- Carries the screw drive that lifts a robot's deck. Datum: the screw's axis; x away from the motor.
- Bearing housing on the axis: 64 mm spigot, six M6 on an 87 circle. It presses down with 6.4 kN, 12 kN at the drive's rated force and 18 kN at its peak.
- Six pillars below, with M8 threads, at x −112, −40 and 28, y ±84.
- Gearmotor: 60 mm square, standing upright through the base at x −95.6. It must slide 5.7 mm either way along x to tension a belt. A plate under it is held by M6 screws at ±22 and ±48 from its axis.
- A small camera on top at x 81 looks straight down; its M4 screws are at y ±29.
- Side walls with their faces at y ±102.
- Indoors; 150 a year.

All these units need one flat plate, and it works in bending between the two rows of pillars. Half of 6.4 kN acts 52 mm from a row to the edge of the bore: 166 N m. Through the bore 62 mm of width is left, less 12 mm for the two housing screws that stand on the same line. On these 50 mm, 12 mm plate sees about 140 MPa, about 262 MPa at 12 kN and about 393 MPa at 18 kN. S235 yields at 235 MPa and is not enough: the peak is over that by two thirds. Before the plate is made, its steel must change to S500MC, which yields at 500 MPa; shape and thickness stay.

The outline is laser-cut. Only the housing's seat is bored, because it centres the screw.

The gearmotor stands in an open fork 63 wide. The fork ends 36 mm from the motor's axis, so the case can move 6 mm toward the screw while the belt is laid on.

Behind, a tongue 80 wide reaches out to the camera, with a 30 mm slot under the lens. The plate is 198 wide, 3 mm clear of each wall, and zinc plated.

The part in build123d (millimetres):

```python
"""Lift base. The gearbox slides in its fork, to tension the belt; its tongue carries the floor camera."""

import math
from build123d import *

RIB_Y = 102
FLOOR_CAMERA_X = 81
LENS_WAY = 30
BELT_SPAN = 95.59
BASE_T = 12
BASE_FRONT = -135
PILLARS = [(x, y) for x in (-112, -40, 28) for y in (-84, 84)]
TENSION_SCREWS = [(x, y) for x in (-22, 22) for y in (-48, 48)]
GUARD_X = (-145, 47)
HOUSING_PCD = 87
HOUSING_SPIGOT = 64
EAR = 9
SENSOR = (40, 36, 30)
CLEAR = {3: 3.4, 4: 4.5, 5: 5.5, 6: 6.6, 8: 9}
LEAD_IN = 0.5


def outline(points, plane=Plane.XY):
    """A polygon; a third number rounds that corner."""
    with BuildSketch(plane, mode=Mode.PRIVATE) as sketch:
        Polygon(*[p[:2] for p in points], align=None)
        for p in points:
            if len(p) > 2:
                fillet(sketch.vertices().sort_by_distance((p[0], p[1], 0))[0], p[2])
    return sketch.sketch


def slot(length, width, at=(0, 0), rotation=0):
    with BuildSketch(mode=Mode.PRIVATE) as sketch:
        with Locations(at):
            SlotOverall(length, width, rotation=rotation)
    return sketch.sketch


def mirrored(half):
    """An outline from its upper half."""
    return half + [(p[0], -p[1], *p[2:]) for p in reversed(half)]


def circle_of(diameter, count, start=0):
    return [(diameter / 2 * math.cos(a), diameter / 2 * math.sin(a)) for a in (math.radians(start + 360 * k / count) for k in range(count))]


def moved(points, x, y):
    return [(x + p[0], y + p[1]) for p in points]


def ears(size, at=(0, 0), across=False):
    """Where the two screws of an electrical unit go."""
    reach = size[0] / 2 + EAR
    return moved([(0, -reach), (0, reach)] if across else [(-reach, 0), (reach, 0)], *at)


def spun(section):
    """A solid of revolution about Z from its half section (radius, z)."""
    return Solid.revolve(Face(Wire.make_polygon([(r, 0, z) for r, z in section])), 360, Axis.Z)


def cut(tool, points, plane=Plane.XY):
    """Sinks a tool that points to -z at the points of a plane."""
    add([tool.moved(plane.location * Pos(*p)) for p in points], mode=Mode.SUBTRACT)


def seat(d, depth):
    """A bore with a lead-in."""
    return spun([(0, 0), (d / 2 + LEAD_IN, 0), (d / 2, -LEAD_IN), (d / 2, -depth), (0, -depth)])


def holes(d, points):
    with Locations(*points):
        Circle(d / 2, mode=Mode.SUBTRACT)


HOUSING_SCREWS = circle_of(HOUSING_PCD, 6)

fork, front, back = 36 - BELT_SPAN, BASE_FRONT, GUARD_X[1] - 1
with BuildPart() as base:
    with BuildSketch():
        add(outline(mirrored([(FLOOR_CAMERA_X + 19, 40, 8), (back + 10, 40, 10), (back, RIB_Y - 3, 12), (front, RIB_Y - 3, 12), (front, 31.5, 3), (fork, 31.5, 5)])))
        holes(6, HOUSING_SCREWS + moved(TENSION_SCREWS, -BELT_SPAN, 0))
        holes(CLEAR[8], PILLARS)
        add(slot(2 * LENS_WAY, LENS_WAY, (FLOOR_CAMERA_X + LENS_WAY / 2, 0)), mode=Mode.SUBTRACT)
        holes(4, ears(SENSOR, (FLOOR_CAMERA_X, 0), True))
    extrude(amount=BASE_T)
    cut(seat(HOUSING_SPIGOT, BASE_T), [(0, 0, BASE_T)])

result = base.part
```
